In the robot's wrist joint one ring must hold a gear and serve as a bearing journal. Datum: the floor of the forearm's right-hand tray, positive outward.

The fork wall runs from 0 to −5.5, with a Ø50 bore and six M3 threads on Ø59. Inboard sits the wrist's ball bearing, 40 x 52 x 7, between −7 and −14; your part must also locate its inner ring's outer face. The gear's fixed ring, Ø50 x 6, has six M3 clearance holes on Ø44 and must seat at +2.5. A cup, Ø35.4, turns inside from there to −16. A cap with a Ø50 recess 3 deep will close over the gear ring's outer end.

The gear passes 7.8 N m, 23 at peak. In a crash the bearing presses with 0.9 kN across the axis. The inside holds grease. 600 a year, indoors.

Gear and bearing must run true to each other, so one turned piece carries both. The cup needs a bore of Ø37 for 0.8 mm of room all round. That leaves a 1.5 mm wall under the Ø40 bearing, which calls for steel: C45, turned from tube.

The crash load gives a shear of about 2 × 900 / (π × 38.5 × 1.5) = 10 MPa there.

The journal is Ø39.99, so the bearing slides on. A Ø43.5 shoulder at −7 meets only its inner ring. Next comes a Ø49.99 pilot for the fork, then a Ø65 flange 3 mm thick with the six screws. At peak torque each takes 23 / (6 × 0.0295) = 130 N.

The gear ring sits in a Ø50 recess 2.8 mm deep. With the cap's 3 mm that makes 5.8, less than the ring's 6, so the cap clamps the ring and not the case. Its screws hold in blind M3 threads 5 deep, which keep the grease in.

The part in build123d (millimetres):

```python
"""Gear case. Holds the circular spline of axis 5, and is the wrist's right-hand journal."""

import math
from collections import namedtuple
from build123d import *

CLOSE = 0.01
LEAD = 0.4
NIP = 0.1
PITCHES = {2.5: 0.45, 3: 0.5, 4: 0.7, 5: 0.8, 6: 1, 10: 1.5, 12: 1, 20: 1, 28: 1, 30: 1}
CLEAR = {2.5: 2.9, 3: 3.4, 4: 4.5, 5: 5.5, 10: 11}
FORK_IN = 36.5
FORK_FLOOR = 42
WRIST_FLOOR = 26
BEARING_5_Y = 28
SPLINE_D = 50
SPLINE_W = 6
SPLINE_PCD = 44
CUP_DEPTH = 18.5
GEAR_BEARING = (40, 52, 7)
WRIST_BEARING = (30, 42, 7)
Stub = namedtuple("Stub", "bearing neck pilot od flange bore pcd count")
WRIST_STUB = Stub(WRIST_BEARING, FORK_FLOOR - BEARING_5_Y - WRIST_BEARING[2], 35, 48, 3, 25, 42, 4)
CASE_D, CASE_T, CASE_PCD, CASE_BORE = 65, 3, 59, 37
GEAR_CAP_D = 53
GEAR_CAP_PILOT = 3
SPLINE_5_Y = WRIST_FLOOR + CUP_DEPTH
X, Y, Z = Vector(1, 0, 0), Vector(0, 1, 0), Vector(0, 0, 1)


def facing(origin, way):
    """The plane at origin that looks along way."""
    way = Vector(way)
    return Plane(origin, x_dir=Y if abs(way.X) > 1e-6 else X, z_dir=way)


def polar(r, angle, z=0):
    return Vector(r * math.cos(math.radians(angle)), r * math.sin(math.radians(angle)), z)


def revolved(points):
    """A solid about z from corners (r, z) or (r, z, fillet)."""
    with BuildPart() as body:
        with BuildSketch(Plane.XZ) as section:
            with BuildLine():
                Polyline([p[:2] for p in points], close=True)
            make_face()
            for r, z, radius in (p for p in points if len(p) == 3):
                fillet(section.vertices().sort_by_distance((r, z, 0))[0], radius)
        revolve(axis=Axis.Z)
    return body.part


def stepped(steps, inside=False):
    """Corners (r, z) of a turned contour, from (diameter, from, to) in rising z; each outer corner has a lead-in."""
    way, points = -1 if inside else 1, []
    for k, (d, start, end) in enumerate(steps):
        for z, other, along in ((start, k - 1, 1), (end, k + 1, -1)):
            free = way * (d - steps[other][0]) / 2 if 0 <= other < len(steps) else d
            lead = LEAD if min(free, end - start) > 2.2 * LEAD else 0
            points += [(d / 2 - way * lead, z), (d / 2, z + along * lead)][::along] if lead else [(d / 2, z)]
    return points


def turned(outside, inside):
    """A turned body from its outer and inner steps; an inner diameter of 0 is solid."""
    bore = stepped([s for s in inside if s[0]], True)
    solid = [s for s in inside if not s[0]]
    if solid:
        _, low, high = solid[0]
        bore = [(0, low), (0, high)] + ([(bore[1][0], high)] + bore[2:] if bore else [])
    return revolved(stepped(outside) + bore[::-1])


Holes = namedtuple("Holes", "kind way mouths d depth through", defaults=[False])  # kind: drill, tap, ream, pocket or seat (H7)


def ring(centre, way, pcd, count, start=0):
    """Points on a bolt circle."""
    return [facing(centre, way).from_local_coords(polar(pcd / 2, start + 360 * k / count)) for k in range(count)]


def cutters(table):
    """The solids that a table of holes takes out of a piece."""
    out = []
    for h in table.values():
        r, past = h.d / 2, 0.3 * h.through
        points = [(0, 0), (r + LEAD, 0), (r, -LEAD)] if h.kind == "seat" else [(0, 0), (r, 0)]
        points.append((r, -h.depth - past))
        if h.kind == "tap" and not h.through:
            core = r - PITCHES[h.d] / 2
            points += [(core, -h.depth), (core, -h.depth - 2.5 * PITCHES[h.d])]
        tool = revolved(points + [(0, points[-1][1])])
        out += [facing(p, h.way) * tool for p in h.mouths]
    return out


CASE_SEAT, CASE_NECK = SPLINE_5_Y - FORK_FLOOR, -WRIST_STUB.neck  # z = 0 is the floor of the forearm's tray
CASE_TIP, CASE_TOP = CASE_NECK - GEAR_BEARING[2], CASE_SEAT + SPLINE_W - GEAR_CAP_PILOT - 2 * NIP
CASE_STEPS = ([(GEAR_BEARING[0] - CLOSE, CASE_TIP, CASE_NECK), (GEAR_BEARING[0] + 3.5, CASE_NECK, FORK_IN - FORK_FLOOR), (SPLINE_D - CLOSE, FORK_IN - FORK_FLOOR, 0),
               (CASE_D, 0, CASE_T), (GEAR_CAP_D, CASE_T, CASE_TOP)],
              [(CASE_BORE, CASE_TIP, CASE_SEAT), (SPLINE_D, CASE_SEAT, CASE_TOP)])
CASE_HOLES = {
    "flange screws": Holes("drill", Z, ring((0, 0, CASE_T), Z, CASE_PCD, 6, 30), CLEAR[3], CASE_T, True),
    "spline screws": Holes("tap", Z, ring((0, 0, CASE_SEAT), Z, SPLINE_PCD, 6), 3, 5),
}

with BuildPart() as case:
    add(turned(*CASE_STEPS))
    add(cutters(CASE_HOLES), mode=Mode.SUBTRACT)

result = case.part
```
